If the glue fails at a corner of a woven chair seat, something must still hold the two rails together against a pull of about 550 N between them. The rails are 35 mm round, wound with 4 mm cord, and their axes cross at right angles on the axis of a 40 mm upright. Each rail has a pilot hole in its underside for a 4 mm countersunk wood screw with an 8 mm head. At the level of the screw heads, 22.5 mm below the rails' axes, the holes lie 48.1 mm along the rail from the upright's axis and 8.5 mm inside the rail's axis. They lean 10 degrees toward the rail's axis as they rise, so that the driver passes a 22 mm rung that runs 74 mm below the rail, axis to axis. The part goes on after weaving, from below, and should hardly show. Four corners a chair make 2,400 a year.

A straight tie between two screws is enough, so this is a piece of mild steel flat bar, 75 × 20 × 3 mm, lying at 45 degrees under the corner. It is sawn to length, drilled and countersunk in a jig, deburred and painted, with no press tool.

The pilot positions put the holes 56 mm apart. They are 4.5 mm across for the 4 mm screw and countersunk to 8 mm on the underside, so the heads sit in the steel, though their lean leaves one edge of each about 0.7 mm proud. Each is drilled 10 degrees askew, in line with its pilot, or the screw would bind and its head would sit crooked.

About 7 mm of steel remains between each hole and the nearest edge, and about 5.5 mm beside the countersink. At 550 N the section beside a hole, some 43 mm², sees 13 MPa, far below the 235 at which this steel yields. The bar's near edge passes 10 mm clear of the upright, and its ends stay beneath the rails, about 1 mm below the cord, so little shows from the side.

The model, in FreeCAD:

```python
"""Corner brace: centred along x, its underside on z = 0, the upright's axis at y = -40."""

import FreeCAD as App
import Part
from FreeCAD import Vector

BRACE_W, BRACE_T = 20, 3  # painted flat steel bar
BRACE_L = 75
BRACE_PITCH = 56
SCREW_HEAD_D = 8
SCREW_HOLE_D = 4.5
SCREW_TILT = 10  # toward the rail's axis, so that the driver passes the rung below

origin = Vector(0, 0, 0)

screw = Part.makeCylinder(SCREW_HOLE_D / 2, 4 * BRACE_T, Vector(0, 0, -2 * BRACE_T))
countersink = Part.makeCone(0, SCREW_HEAD_D, SCREW_HEAD_D, Vector(0, 0, -SCREW_HEAD_D / 2))
screw = screw.fuse(countersink).rotated(origin, Vector(1, 0, 0), 180 + SCREW_TILT)

brace = Part.makeBox(BRACE_L, BRACE_W, BRACE_T, Vector(-BRACE_L / 2, -BRACE_W / 2, 0))
for side in (-1, 1):
    brace = brace.cut(
        screw.rotated(origin, Vector(0, 0, 1), side * 45).translated(
            Vector(side * BRACE_PITCH / 2, 0, 0)
        )
    )

result = brace
Part.show(result)
```
